Job: block the catch rod of a tool changer gripper while a tool is carried, and free it when the arm is in. The pin slides square to the rod. Datum: the rod's axis, Z toward the front.

- Bushes: 18 mm bore from Z 8.5 to 18.5; 8 mm bore from −15 to −9. A step at −9 faces forward.
- The rod's end is 13.96 mm across, with a 0.5 mm chamfer and a 3 mm centre hole. It is 9.63 mm from the pin's axis and must be able to come within 4.1 mm. Blocked, it may move 0.65 mm.
- A fixed face presses the pin's tip to Z −28.5 ±0.3 when the arm is in. Blocking must start within 5 mm of leaving it.
- A spring, 15 mm outside and 12 inside, pushes from the front with up to 50 N in a closed, greased housing.
- A 45° cone in the housing, 17.96 mm across at Z 35, must end the stroke at 17 mm.
- Load: 1,800 N from the rod.
- 400 a year.

Two diameters do the job: an 18 mm barrel that blocks the rod and an 8 mm stem that lets it pass. At rest the barrel's shoulder lies on the step at Z −9. Pressed 16.5 mm it is at Z 7.5, clear of the rod, so the stem's tip must start at −28.5 − 16.5 = −45. That makes the stem 36 mm long.

The barrel begins with a cone, 0.2 mm deep over 2 mm. It blocks about 1 mm after the tip starts to move out, and its slope of 5.7° resists being pushed back.

The rod's 1,800 N bears on 10 mm of line, either side of its centre hole. That gives about 860 MPa, hence 16MnCr5, turned, case-hardened and ground. The stem bush takes 1,800 × 13.5 / 25.5 = 953 N.

The barrel is 28 mm long and stays in its bush at both ends of the stroke. An 11.5 mm pilot centres the spring. A slanted 3 mm hole lets air and grease past the barrel, and a 1 mm chamfer meets the housing's cone.

The part in CadQuery (millimetres):

```python
"""Lock pin. Z is zero at the barrel's shoulder, which at rest lies at Z -9 of the brief."""

from math import radians, tan
import cadquery as cq

PLAY = 0.04  # taken off whatever slides in a bush, a reamed bore or a finished slot
BODY_T = 37
FACE = BODY_T / 2
STEM_D, STEM_OUT, PIN_CHAMFER = 8, 26.5, 1
BARREL_D = 18
BARREL_L = 28
BARREL_SEAT = -9
WEDGE, WEDGE_L = 0.2, 2  # the barrel starts with a self-locking cone, which a loaded catch cannot push back
PILOT_D, PILOT_L = 11.5, 4  # centres the spring
STEM_L = FACE + STEM_OUT + BARREL_SEAT
VENT_D, VENT_R, VENT_TILT = 3, 5.8, 7  # lets air and grease past the barrel, and opens inside the spring
RELIEF_W, RELIEF = 2, 0.5  # grinding relief at a shoulder
CENTRE_D = 3  # 60 degree centre hole
CENTRE_DEPTH = CENTRE_D / 2 / tan(radians(30))


stem, barrel, pilot, top, c = (STEM_D - PLAY) / 2, (BARREL_D - PLAY) / 2, PILOT_D / 2, BARREL_L + PILOT_L, PIN_CHAMFER
pin = (
    cq.Workplane("XZ")
    .polyline([(0, CENTRE_DEPTH - STEM_L), (CENTRE_D / 2, -STEM_L), (stem - c, -STEM_L), (stem, c - STEM_L), (stem, 0),
               (barrel - WEDGE, 0), (barrel, WEDGE_L), (barrel, BARREL_L - c), (barrel - c, BARREL_L),
               (pilot, BARREL_L), (pilot, top - c), (pilot - c, top), (0, top)])
    .close()
    .revolve(360, (0, 0), (0, 1))
)
relief = (
    cq.Workplane("XZ")
    .pushPoints([(stem, -RELIEF_W / 2)])
    .slot2D(RELIEF_W, 2 * RELIEF, 90)
    .revolve(360, (0, 0), (0, 1))
)
vent = (
    cq.Workplane("XY", origin=(VENT_R, 0, 0))
    .transformed(rotate=(0, -VENT_TILT, 0))
    .circle(VENT_D / 2)
    .extrude(2 * top, both=True)
)

result = pin.cut(relief).cut(vent)
```
